A pitching machine's release handle must stay where the coach leaves it, yet move when he pulls. Its own weight turns it with about 2 N·m when it lies level. Once the pedal has loaded the cocked arm, the catch also pushes the handle toward release, with about 5 N·m at top speed. The friction isn't relied on for that: the coach keeps up to 16 N forward on the grip until he means to throw, since the arm may fly if he lets go. We want a friction piece on each side of the handle at its pivot, so 8,000 a year.

Each one sits on an M10 bolt, between the flat side of a 20 mm square steel tube and a steel washer 30 mm across. The tube has a 13 mm steel bush round the bolt, flush with its sides. A lock nut closes the gap on each side to about 2.3 mm and can be turned further as things wear. The coach may spend 50 N in all, 370 mm from the pivot. Expect rain, dust and sun.

Friction has to survive wear, so the piece should be springy: a hard washer would lose its grip after a few hundredths of a millimetre. A 3 mm rubber washer in a 2.3 mm gap is squeezed by 0.7 mm, and the nut can restore that as the rubber sets.

EPDM of about 70 Shore A stands sun and rain. The outside is 31.8 mm, so the rubber covers the whole 30 mm steel washer. The bore is 9.5 mm, half a millimetre under the bolt, so the washer grips the bolt and stays centred during assembly.

With flat faces and one thickness, it is cut from sheet with a steel-rule die. The holding torque and the pull at the grip are to be tested.

CAD program (FreeCAD, mm):

```python
"""Rubber washer."""

import FreeCAD as App
import Part
from FreeCAD import Vector

RUBBER_D, RUBBER_BORE, RUBBER_T = 31.8, 9.5, 3  # 70 Shore A

bore = RUBBER_BORE
outside = RUBBER_D
thickness = RUBBER_T

result = Part.makeCylinder(outside / 2, thickness).cut(
    Part.makeCylinder(bore / 2, thickness + 2, Vector(0, 0, -1))
)

Part.show(result)
```
